Technicians draw a server power supply out of its rack by this part, and read its state from the aisle by it: green for good, amber for a fault. Two 3 mm LEDs with 3.8 mm rims supply the light. They sit at the panel's face, 7.3 mm above and below your centre, with their leads going back through slots.

The panel and the frame behind it are 2 mm thick together, with 3.2 mm screw holes 12.7 mm above and below the centre, reached from inside. To the left the inlet's flange ends 6 mm from your centre line; to the right the fan's mounts begin at 5 mm.

Expect a pull of 150 N. The mains cord is tied to it with a 12 mm wide strap whose winding adds 8 mm in front, and the whole may stand out 50 mm. Exhaust air reaches 55 °C. 300,000 a year, flame-retardant.

Since the part must both pull and glow, I mould it in clear polycarbonate, V0 grade, in a polished tool. The LEDs shine straight into its feet, which saves separate light pipes.

It is a D-shaped loop, 8 mm wide to fit between inlet and fan, 32.6 high and 37 deep. With the strap it stands out 45 mm. The opening is 24.2 mm high, enough for one finger. Under 150 N at mid-bar, the 4.2 mm thick bar would see about 50 MPa if its ends turned freely. The material yields near 60 at room temperature but near 50 at 55 °C. The loop's stiff corners take at least a quarter off the stress, which leaves under 40 MPa.

Each foot widens to 12 mm to hold both a screw and an LED. The screw hole is 2.3 mm, 9.5 deep, for a 2.9 tapping screw with 7.5 mm of grip. The LED's hole has a 4 mm step that traps its rim against the panel.

The mould parts on the middle plane with 1 degree of draft, and one slide forms the feet and all four holes.

The part in CadQuery (millimetres):

```python
"""Handle. Its origin lies on the panel, midway between its feet."""

import cadquery as cq

HANDLE_W = 8
HANDLE_H = 32.6
HANDLE_OUT = 37
BAR, FOOT_H, FOOT_L, HANDLE_R = 4.2, 12, 12, 6
HANDLE_SCREW_DZ = 12.7
LED_DZ = 7.3

top = HANDLE_H / 2
half = [(3, top - FOOT_H), (-6, top - FOOT_H), (-FOOT_L, top - BAR), (BAR - HANDLE_OUT, top - BAR)]
outline = (
    cq.Sketch()
    .polygon(
        [(3, top), (-HANDLE_OUT, top), (-HANDLE_OUT, -top), (3, -top)]
        + [(y, -z) for y, z in half]
        + half[::-1]
        + [(3, top)]
    )
    .vertices("<X")
    .fillet(HANDLE_R)
    .reset()
    .vertices(cq.selectors.BoxSelector((1 - HANDLE_OUT, BAR - top - 0.1, -1), (0, top - BAR + 0.1, 1)))
    .fillet(2.5)
    .reset()
)

handle = (
    cq.Workplane("YZ")
    .placeSketch(outline)
    .extrude(HANDLE_W / 2, both=True, taper=1)
    .faces("|X")
    .edges()
    .fillet(1)
    .cut(cq.Workplane("XY").box(2 * HANDLE_W, 10, 2 * HANDLE_H, centered=(True, False, True)))
)

handle = (
    handle.copyWorkplane(cq.Workplane("ZX"))
    .pushPoints([(HANDLE_SCREW_DZ, 0), (-HANDLE_SCREW_DZ, 0)])
    .hole(2.3, 9.5)
)
handle = (
    handle.copyWorkplane(cq.Workplane("ZX"))
    .pushPoints([(LED_DZ, 0), (-LED_DZ, 0)])
    .cboreHole(3.2, 4, 1.05, 5.4)  # the LED's rim is shut in between foot and panel
)

result = handle
```
